Mechanics inspect this generator while it runs at 1,500 rpm, so the front of one half of its belt guard has to keep fingers off pulleys and belts, yet let through air that the fan in front draws over them. It closes a folded 2 mm band whose inside, measured sideways and upward from the crankshaft's axis, runs through (1, -190), (110, -190), (420, 160), (420, 250), (120, 505) and (1, 505) mm, with bends of 2 mm inside radius; the other half of the guard begins 1 mm beyond the axis. The fan's hub, 120 mm across, turns 380 mm above the crankshaft, can be moved 8.5 mm up or down from there to tension its belt, and passes through the front, and the pulleys begin 21 mm behind the band's front edge, where openings up to 8 mm wide are allowed. Make 200 a year.

This is a flat plate with many openings, so it is laser cut from 2 mm DC01, welded into the band and powder coated with it. At 200 a year a punching tool isn't needed.

The outline follows the inside of the band with no gap, and has 2 mm corner radii to match its bends. A band folded slightly tight won't let the plate drop in, but it is open at the centre line and springs, so it is clamped round the plate, flush at the front edge, for welding.

Air passes through 31 slots of 110 x 8 mm. With the pulleys 21 mm behind the outer face, 8 mm is the widest slot allowed. One column of 19 lies in front of the crankshaft pulley and the fan belt, the other, of 12, in front of the belt that runs out to the side. The slots are 20 mm apart, which leaves 12 mm of steel between them.

A plain half-round cut of 68 mm radius clears the hub's 60 mm radius by 8 mm, again the limit, but only while the hub is at 380 mm. Raised by its full 8.5 mm, the hub rubs on such a cut's top edge and leaves 16.5 mm open below, twice what is allowed. So the cut is lengthened by 8.5 mm both up and down, and a 2 mm half-ring of 64 mm inside and 100 mm outside radius is screwed behind it through two upright slots of 5.5 x 22.5 mm, and centred on the hub after each tensioning. Because cut and half-ring are both open at the centre line, this half comes off sideways with the fan in place.

The half-ring is a separate piece, asked of the belt guard's designer, as are the same cut and half-ring for the other half. It needs two pressed-in M5 nuts, 65 mm to the side of the hub's axis and 60 mm above and below it, and the engine mustn't run without it. It lies 19 mm in front of the pulleys, where ISO 13857 allows a gap of 6 mm; its own gap is 4 mm, so it may sit up to 2 mm off centre. The fan's guard stands 11 mm in front of this plate, so the half of it on this side has to come off while the two screws are set.

CAD program (build123d, mm):

```python
"""Near belt cover. Y = Z = 0 is the crankshaft's axis; the brief's sideways is -Y here, and Z is up.
X runs rearward from the engine's flywheel end, so the plate's front face is at X = -1356."""

from build123d import *

SHEET = 2
UP = (0, 0, 1)
AFT = (1, 0, 0)
FAR = (0, 1, 0)
FAN_UP = 380
FAN_TRAVEL = 8.5  # of the hub, up or down from there, to tension its belt
RING_SCREWS = [(-65, -60), (-65, 60)]  # of the half-ring behind the plate, from the hub's axis
BELT_GUARD_X = -1356
GUARD_LOW = -190
GUARD_HIGH = 505
BELT_GUARDS = {"near": ([(-1, GUARD_LOW), (-110, GUARD_LOW), (-420, 160), (-420, 250), (-120, GUARD_HIGH), (-1, GUARD_HIGH)],
                        [(-55, GUARD_LOW, 180), (-420, 205, 90), (-60, GUARD_HIGH, 0)]),
               "far": ([(1, GUARD_HIGH), (120, GUARD_HIGH), (190, 250), (190, -110), (110, GUARD_LOW), (1, GUARD_LOW)],
                       [(55, GUARD_LOW, 180), (190, 150, -90), (60, GUARD_HIGH, 0)])}
CUT = Mode.SUBTRACT


def outline(*corners):
    """A polygon; a third number rounds that corner."""
    with BuildSketch() as sketch:
        turn = sum(a[0] * b[1] - a[1] * b[0] for a, b in zip(corners, corners[1:] + corners[:1]))
        Polygon(*[c[:2] for c in corners][::1 if turn > 0 else -1], align=None)
        for radius in sorted({c[2] for c in corners if len(c) > 2}):
            spots = [Vector(c[:2]) for c in corners if c[2:] == (radius,)]
            fillet([v for v in sketch.vertices() if any((Vector(v) - s).length < 1e-4 for s in spots)], radius)
    return sketch.sketch


def prism(axis, sketch, start, end, mode=Mode.ADD):
    plane, way = {"X": (Plane.YZ.offset(start), AFT), "Y": (Plane.XZ.offset(-start), FAR), "Z": (Plane.XY.offset(start), UP)}[axis]
    return extrude(plane * sketch, amount=end - start, dir=way, mode=mode)


def belt_cover(side, *fields):
    """Lies inside its band. Fields (y, lowest, highest) of slots let the fan's air reach the belts."""
    first, *corners, last = BELT_GUARDS[side][0]
    with BuildSketch(mode=Mode.PRIVATE) as face:
        add(outline(first, *[(*corner, SHEET) for corner in corners], last))
        with Locations((0, FAN_UP)):  # the half-ring closes this cut round the hub
            SlotCenterToCenter(2 * FAN_TRAVEL, 136, rotation=90, mode=CUT)
        with Locations(*[(y, FAN_UP + z) for y, z in RING_SCREWS]):
            SlotCenterToCenter(2 * FAN_TRAVEL, 5.5, rotation=90, mode=CUT)
        with Locations(*[(y, z) for y, low, high in fields for z in range(low, high + 1, 20)]):
            SlotOverall(110, 8, mode=CUT)
    prism("X", face.sketch, BELT_GUARD_X, BELT_GUARD_X + SHEET)


with BuildPart() as part:
    belt_cover("near", (-95, -100, 260), (-235, 80, 300))

result = part.part
```
